The upper service hatch in a reception robot's back needs something to rest on and screw to along its lower edge.

Heights are from the floor, widths from the middle. The body's opening is 202 mm wide and starts at 579 mm. The hatch is 200 mm wide and starts at 580 mm. Two M4 screws come through it, square to the skin, at 591 mm and 75 mm to either side.

Body and hatch are 4 mm thick and share one curved outer skin: half width / half depth / superellipse exponent 195/153/2.35 at 540 mm and 194/146/2.3 at 660 mm, each half centred 10 mm past the side seam. Behind the skin, 20 mm is free.

With its speakers the hatch weighs 0.6 kg. It comes off at every service, so the threads must last. 100 a year.

Service wear decides the threads: metal inserts, M4 and 8 mm long, in 5 mm through holes square to the skin. That sets the thickness at 9 mm.

The sill is a curved strip, 230 mm wide and 32 mm high, from 568 to 600 mm. Its lower 11 mm lies under the body, where it is bonded. The upper 20 mm backs the hatch and holds the screws. It runs 14 mm past the opening at each side.

Across its half width the skin falls back by about 22 mm, so a flat bar would not fit. Both faces follow the curve, the outer one 0.15 mm off the skin for the glue.

Printed in PETG standing on its long edge, both curved faces are upright walls and need no supports.

The part in CadQuery (millimetres):

```python
"""Upper hatch sill."""

import math
import cadquery as cq

TOP = 998
WALL = 4
BOND = 0.15  # glue line behind the formed walls
PAST = 10  # each half's section is centred this far past the parting, for draft
TRUNK = [(10, 220, 220, 2.0), (130, 220, 218, 2.0), (240, 214, 205, 2.05), (340, 206, 186, 2.15), (440, 199, 167, 2.3), (540, 195, 153, 2.35),
         (660, 194, 146, 2.3), (780, 195, 140, 2.3), (900, 197, 131, 2.3), (TOP, 197, 122, 2.3), (1050, 196, 116, 2.3)]
HATCH_H = 260
UPPER_HATCH_Z = 710
HATCH_SCREW_X = 75
HATCH_SCREW_IN = 11
RAIL_W = 230
RAIL_H = 32
RAIL_T = 9


def polar(r, angle):
    return r * math.cos(math.radians(angle)), r * math.sin(math.radians(angle))


def half_section(z, a, b, n):
    points = []
    for k in range(17):
        c, s = polar(1, 180 * k / 16)
        r = (abs(c) ** n + abs(s) ** n) ** (-1 / n)
        points.append(cq.Vector(a * r * c, PAST - (b + PAST) * r * s, z))
    step = math.pi * (b + PAST) / 16
    curve = cq.Edge.makeSpline(points, tangents=[cq.Vector(0, -step, 0), cq.Vector(0, step, 0)], parameters=list(range(17)), scale=False)
    return cq.Wire.assembleEdges([curve, cq.Edge.makeLine(points[-1], points[0])])


def trunk(inset=0.0):
    """One half of the column, facing -Y, so far inside the outer skin."""
    return cq.Solid.makeLoft([half_section(z, a - inset, b - inset, n) for z, a, b, n in TRUNK])


def on_skin(z, x=0.0):
    """The tangent plane where a level ray from (x, 0, z) leaves that half; its Z points outward."""
    half = trunk()
    skin = max(half.Faces(), key=lambda face: face.Area())
    ray = cq.Edge.makeLine(cq.Vector(x, 0, z), cq.Vector(x, -300, z))
    point = cq.Workplane(obj=ray.intersect(half)).vertices("<Y").val().Center()
    normal = skin.normalAt(point)
    normal = normal if normal.y < 0 else normal * -1
    return cq.Plane(origin=point, xDir=cq.Vector(0, 0, 1).cross(normal), normal=normal)


z = UPPER_HATCH_Z
level = -1

result = (
    cq.Workplane(obj=trunk(WALL + BOND))
    .cut(cq.Workplane(obj=trunk(WALL + BOND + RAIL_T)))
    .intersect(
        cq.Workplane("XY")
        .box(RAIL_W, 300, RAIL_H)
        .translate((0, -150, z + level * (HATCH_H / 2 - 4)))
    )
)
for x in (-HATCH_SCREW_X, HATCH_SCREW_X):
    place = on_skin(z + level * (HATCH_H / 2 - HATCH_SCREW_IN), x)
    result = result.cut(cq.Workplane(place).cylinder(40, 2.5))
```
